- Upright inside a cabinet, between the drum bay in front and the pipework behind. It holds the edges of two partition sheets.
- Datum: x from the left side, y from the front, z from the floor.
- Its axis is at x 835, y 730. It stands on a sump floor whose top is at z 173.2 there and falls 1:100 toward greater x. A cross member lies under that spot.
- Its top meets a roof rail at z 2025.
- Both partition sheets lie against its rear face at y 750 and meet at x 835.
- A 40 mm square rail butts against its right side at z 660.
- Pumps, valves and pipes hang on the partitions in a plane at y 852. They are estimated at 150 kg, shared with three other posts.
- IPA vapour and spills.
- 40 a year.

Two sheets meet on this post, so it needs a flat face wide enough for both. A 40 × 40 × 2 mm tube gives each a 20 mm landing, less its corner radius, and matches the rail that butts against its side.

The pipework pulls it backward. Suppose this post alone carried all 150 kg: 1.47 kN × 122 mm from its axis to the pipes is 180 N·m, or about 52 MPa in the tube. 304 yields at about 210 MPa, so a heavier section isn't needed.

It is sawn from 304 tube, 1,852 mm long on its axis. The top is square and the foot is cut at 0.6° to match the floor. With a square foot it would either leave a 0.4 mm wedge open under one side, in a weld that lies in the sump, or lean by 19 mm at the top. 304 stands the IPA and welds to the floor, rails and sheets.

CAD program (CadQuery, mm):

```python
"""Middle inner post. The origin is on its axis at the top of the sump's floor: x 835, y 730, z 173.2 in the cabinet. The axes run the same way."""

import math
import cadquery as cq

UNDER = 115
TOP = 2065
TUBE, TUBE_WALL, TUBE_R, BASE_H = 40, 2, 4, 60
PANEL = 2
BASE = UNDER + BASE_H
LINTEL = TOP - TUBE
BAY = 1630
MID = (TUBE + BAY) / 2
INNER_POSTS = (65, MID, BAY + TUBE / 2, 2 * BAY + TUBE - MID)
FLOOR_FALL = 1 / 100
FLOOR_SLOPE = math.degrees(math.atan(FLOOR_FALL))
GUTTER_X = 985
POST_MITRES = [math.copysign(FLOOR_SLOPE, x - GUTTER_X) for x in INNER_POSTS]
STATIONS = (MID - 380, MID + 380)


def frame_tube(length, h=TUBE):
    """Box section along z."""
    bore = (
        cq.Workplane("XY")
        .rect(TUBE - 2 * TUBE_WALL, h - 2 * TUBE_WALL)
        .extrude(length)
        .edges("|Z")
        .fillet(TUBE_R - TUBE_WALL)
    )
    return cq.Workplane("XY").rect(TUBE, h).extrude(length).edges("|Z").fillet(TUBE_R).cut(bore)


def floor_z(x):
    """Height of the underside of the sump's floor, which falls from both sides to a gutter at GUTTER_X. It is at BASE under the middles of the two drums, STATIONS."""
    return BASE + FLOOR_FALL * (STATIONS[0] - x if x < GUTTER_X else x - STATIONS[1])


k = 1

post = frame_tube(LINTEL - floor_z(INNER_POSTS[k]) - PANEL + 1).translate((0, 0, -1))
below_mitre = (
    cq.Workplane("XY")
    .rect(2 * TUBE, 2 * TUBE)
    .extrude(-TUBE)
    .rotate((0, 0, 0), (0, 1, 0), -POST_MITRES[k])
)

result = post.cut(below_mitre)
```
